This plate closes the top of a six-armed drone's centre frame. From its centre, arm sockets at 30, 90, 150, 210, 270 and 330 degrees each take four M4 screws, at radii 131 and 154 mm and 15 mm either side; a 5.7 mm screw head at 142.5 mm and an M3 canopy screw at 168 mm also reach each socket. Leg posts take M4 at (±41.5, ±133.5). M3 fixings on top hold a deck at (±60, ±46), a mast at (130, ±9.5) and a fuse at (-112, 0) and (-80, 0). Leads in 14 mm grommets pass at (-53, ±74) and (140, -22). Six 2 mm side panels stand 157 mm out between the arms, with 16 mm tabs 40 mm either side of their middles. A hand must reach plugs in the bay below. Each arm loads the plate with 1.6 kN in its plane, in spray mist; 300 a year.

The load lies in the plane, so thin sheet will do. Across a 40 mm wide socket, less two 4.5 mm holes, 2 mm of 6061 sees 1,600 / 62 = 26 MPa.

The plate is laser-cut with its holes and slots; those for press-in parts are then reamed to size. Its outline is a hexagon 324 mm across flats, with the corners cut at 175 mm so that it covers the canopy screws. The panel slots, 2.3 x 16.6 mm, keep 2.8 mm of metal outside them.

A 130 mm round hatch lets a hand in to the plugs and still leaves 8.5 mm beside the deck's fixings. Left as the laser cuts it, its edge is sharp and could cut that hand, so the hatch and the plate's rim are broken by 0.3 mm on both sides before the plate is anodised. The deck's fixings, the mast's and the fuse's are 4.2 mm holes for press-in nuts and standoffs, so nobody has to hold a nut underneath. At each arm a 7 mm hole lets the 5.7 mm screw head sit on the socket itself. The plate is anodised against spray.

The model, in CadQuery:

```python
"""Upper plate."""

import math
import cadquery as cq

ARM_Z = 360
ARMS = (30, 90, 150, 210, 270, 330)  # directions of the arms, in degrees
SIDES = (0, 60, 120, 180, 240, 300)
CLEAR = {3: 3.4, 4: 4.5}  # clearance holes
SHEET, BAY = 2, 36
BODY_FLAT, BODY_CORNER = 162, 175
FLOOR_Z = ARM_Z - BAY / 2
BELLY_Z = FLOOR_Z - SHEET
HATCH_D = 130
EDGE_BREAK = 0.3  # on both sides of the plate's rim and of the hatch
ROOT_SCREWS = [(x, y) for x in (-44, -21) for y in (-15, 15)]
ROOT_PEG_X = -32.5
ROOT_PEG_ROOM = 7
PANEL_AT = 157
TAB_X = 40
TAB_W = 16
TAB_PLAY = 0.3
CLINCH_D, GROMMET_D = 4.2, 14  # holes for M3 press nuts and standoffs, and for split grommets, through which a lead's plug or lug goes first
CANOPY_SCREW_R = 168
LEG_X = 57
LEG_LEAN = 20
SKID_Y = 252
FOAM_D = 29
SKID_Z = FOAM_D / 2
LEG_REACH = (BELLY_Z - SKID_Z) / math.cos(math.radians(LEG_LEAN))
LEG_TOP_Y = SKID_Y - LEG_REACH * math.sin(math.radians(LEG_LEAN))
SOCKET_SCREW_X = 15.5
FUSE_X = -96
FUSE_EAR = 16
LINK_HOLE = (-53, 74)
DECK_SCREWS = [(x, y) for x in (-60, 60) for y in (-46, 46)]
MAST_X = 130
MAST_SCREWS = [(0, -9.5), (0, 9.5)]
ANTENNA_HOLE = (140, -22)


def polar(r, angle, across=0):
    """The point r out along that angle, and across it to the left."""
    c, s = math.cos(math.radians(angle)), math.sin(math.radians(angle))
    return (r * c - across * s, r * s + across * c)


def hexagon(flat, corner, corners=ARMS):
    """The twelve points of a hexagon with its corners cut."""
    half = 2 * (flat - corner * math.cos(math.radians(30)))
    return [polar(corner, a, s * half) for a in corners for s in (-1, 1)]


ROOT_HOLES = [polar(BODY_CORNER + x, a, y) for a in ARMS for x, y in ROOT_SCREWS]
POST_HOLES = [(s * (LEG_X - SOCKET_SCREW_X), y) for y in (-LEG_TOP_Y, LEG_TOP_Y) for s in (-1, 1)]
LINK_HOLES = [(LINK_HOLE[0], s * LINK_HOLE[1]) for s in (1, -1)]  # for the leads to the fuse
MAST_HOLES = [(MAST_X + x, y) for x, y in MAST_SCREWS]
FUSE_HOLES = [(FUSE_X + s * FUSE_EAR, 0) for s in (-1, 1)]
CANOPY_HOLES = [polar(CANOPY_SCREW_R, a) for a in ARMS]
ROOT_PEGS = [polar(BODY_CORNER + ROOT_PEG_X, a) for a in ARMS]


plate = (
    cq.Workplane("XY")
    .polyline(hexagon(BODY_FLAT, BODY_CORNER))
    .close()
    .extrude(SHEET)
    .edges("|Z")
    .fillet(5)
    .faces(">Z")
    .workplane(origin=(0, 0, 0))
    .hole(HATCH_D)
    .faces("|Z")
    .edges()
    .chamfer(EDGE_BREAK)
)

slots = (
    cq.Workplane("XY")
    .pushPoints([(PANEL_AT + SHEET / 2, s * TAB_X) for s in (-1, 1)])
    .rect(SHEET + TAB_PLAY, TAB_W + 2 * TAB_PLAY)
    .extrude(SHEET)
)
for a in SIDES:
    plate = plate.cut(slots.rotate((0, 0, 0), (0, 0, 1), a))

for holes, d in (
    (ROOT_HOLES + POST_HOLES, CLEAR[4]),
    (CANOPY_HOLES, CLEAR[3]),
    (ROOT_PEGS, ROOT_PEG_ROOM),
    (DECK_SCREWS + FUSE_HOLES + MAST_HOLES, CLINCH_D),
    ([ANTENNA_HOLE, *LINK_HOLES], GROMMET_D),
):
    plate = plate.faces(">Z").workplane(origin=(0, 0, 0)).pushPoints(holes).hole(d)

result = plate
```
